A 12 mm hydraulic hose runs crosswise under a flail vehicle's shield, just above a cleated front wheel, and must be kept off the cleats and the clods they throw. It follows a 40 mm square steel bar; measured from the middle of the bar's lower face, down the slope, the hose's centre wanders from 15 to 39 mm and lies 12 mm toward the shield, whose back is 42 mm away on that side. On the other side the wheel, 324 mm in radius and 220 mm wide, turns about an axis 203 mm down the slope and 330 mm away; there is one such place on each side of the vehicle, 40 a year. 15 mm past the wheel's inboard side the hose turns away from the shield, down to the deck.

What the hose needs is a floor between it and the wheel, and an edge that stops it sliding off. I fold both from one piece of 2 mm S355: a floor that reaches 58 mm from the bar and a lip 28 mm high. The floor's plain edge is welded to the bar, with its hose side level with the middle of the bar's face. The lip stands 11 mm beyond the hose's lowest run and still leaves 16 mm to the shield's back.

Under the floor about 35 mm remain to the cleats, so a bent cleat or a little mud does not reach it. The floor is 240 mm long, 10 mm more than the wheel at each end. The lip is 200 mm long and centred, so the floor runs on past it equally at both ends. That makes the piece symmetrical, and one part serves left and right.

The bare floor would miss one thing. The hose turns down 5 mm past the floor's inboard end, with only about 1 mm between it and the cut edge, and would chafe there. So a rubber edging strip for 2 mm sheet, 40 mm long and with a steel core that grips the sheet, is pushed over that end after painting, before the hose is laid. It starts 5 mm from the bar, clear of the weld, and the hose crosses it 9 to 21 mm from the bar. Its walls are about 2 mm thick, so the hose lies on rubber there, lifted by about 1 mm. The strip is bought, one for each guard; the model below shows the steel alone.

The model, in CadQuery:

```python
"""Hose guard. Its floor runs on past the lip at both ends, so that one piece serves either side.

x runs down the slope from the bar's lower face. z points to the shield, from the floor's underside, which lies 2 mm to the wheel's side of the middle of that face.
"""

import cadquery as cq

TROUGH_L = 240  # a rubber edging strip goes over the inboard end, where the hose turns down
TROUGH_LIP_L = 200
TROUGH = (58, 28)
TROUGH_T = 2

width, height = TROUGH
bend = 3 * TROUGH_T  # outside radius

lip = (
    cq.Workplane("XZ")
    .moveTo(0, 0)
    .lineTo(width - bend, 0)
    .tangentArcPoint((width, bend), relative=False)
    .lineTo(width, height)
    .lineTo(width - TROUGH_T, height)
    .lineTo(width - TROUGH_T, bend)
    .tangentArcPoint((width - bend, TROUGH_T), relative=False)
    .lineTo(0, TROUGH_T)
    .close()
    .extrude(TROUGH_LIP_L / 2, both=True)
)
floor = cq.Workplane("XY").box(width - bend, TROUGH_L, TROUGH_T, centered=(False, True, False))

result = lip.union(floor)
```
